Please design the conductor that joins a clamped wire to a circuit board in a power supply's terminals. One design serves all nine poles, 900,000 a year.

The datum is the board's top face, on the clamp screw's axis; wires arrive from +x. The screw's tip presses down at z = 8.65, and a steel cage pulls the wire up against the conductor's underside with about 1,000 N. The cage reaches from x = -2.8 to 2.8, and its mouth is 2.55 mm wide. It must slide 3.5 mm up and down, and be hung on the conductor from the +x side before both go into the housing.

The polyamide housing is open below and reaches back to x = -5.6. It can be slotted to grip your part. Poles are as close as 5 mm.

The board is 1.6 mm thick with a 1.7 mm solder hole at x = -4.2. Each conductor carries up to 3.33 A.

One strip of 0.8 mm brass C260 can be the clamping bar, the leg and the solder pin. It is stamped, bent once and tinned for soldering.

The bar is 2.2 mm wide, so it passes the cage's 2.55 mm mouth, and ends level with the cage's front at x = 2.8. Its free end lets the cage be hung on. The screw presses on one side and the wire on the other, so the clamping force goes straight through the thickness.

Behind the cage the strip turns down with an inside radius of 0.8 mm, one thickness. The leg widens to 3.4 mm, which still fits a 5 mm pitch. A tooth on each edge stands out 0.2 mm and bites into the housing as the contact is pressed in from below. The leg's foot stands on the board.

The pin is 1.2 mm wide, or 0.96 mm², and carries at most 3.5 A/mm². It projects 1.1 mm through the board for the solder.

CAD program (OpenSCAD, mm):

```openscad
// Contact. A current bar through the cage, bent down into a toothed leg that ends in a solder pin.

$fn = 96;

play = 0.2;
board_t = 1.6;
tail = board_t + 1.1;  // length of the pin below the board's top face
cage_l = 5.6;
cage_z = 4.3;
opening = 3.5;
lap = 0.05;
contact_t = 0.8;
contact_r = 0.8;
bar_w = 2.2;
leg_w = 3.4;
leg_h = 5.5;
pin_w = 1.2;
tooth_z = 2;
tooth_l = 1.2;
tooth_h = 0.2;
leg_x = -cage_l / 2 - play - contact_r - contact_t / 2;
cage_h = opening + contact_t + 2 * lap;
screw_z = cage_z + cage_h - lap;

function arc(c, r, from, to, n = $fn / 4) =
    [for (i = [0:n]) let (a = from + (to - from) * i / n) c + r * [cos(a), sin(a)]];

module bar_profile() {
    bend = [leg_x + contact_t / 2 + contact_r, screw_z - contact_t - contact_r];
    polygon(concat(
        [[cage_l / 2, screw_z]],
        arc(bend, contact_r + contact_t, 90, 180),
        [[leg_x - contact_t / 2, 0], [leg_x + contact_t / 2, 0]],
        arc(bend, contact_r, 180, 90),
        [[cage_l / 2, screw_z - contact_t]]
    ));
}

module leg_profile() {
    translate([-pin_w / 2, -tail])
        square([pin_w, tail]);
    translate([-leg_w / 2, 0])
        square([leg_w, leg_h]);
    // teeth
    polygon([
        [leg_w / 2 + tooth_h, tooth_z],
        [leg_w / 2, tooth_z + tooth_l],
        [-leg_w / 2, tooth_z + tooth_l],
        [-leg_w / 2 - tooth_h, tooth_z]
    ]);
}

module contact() {
    union() {
        rotate([90, 0, 0])
            linear_extrude(height = bar_w, center = true)
                bar_profile();
        translate([leg_x, 0, 0])
            rotate([90, 0, 90])
                linear_extrude(height = contact_t, center = true)
                    leg_profile();
    }
}

contact();
```
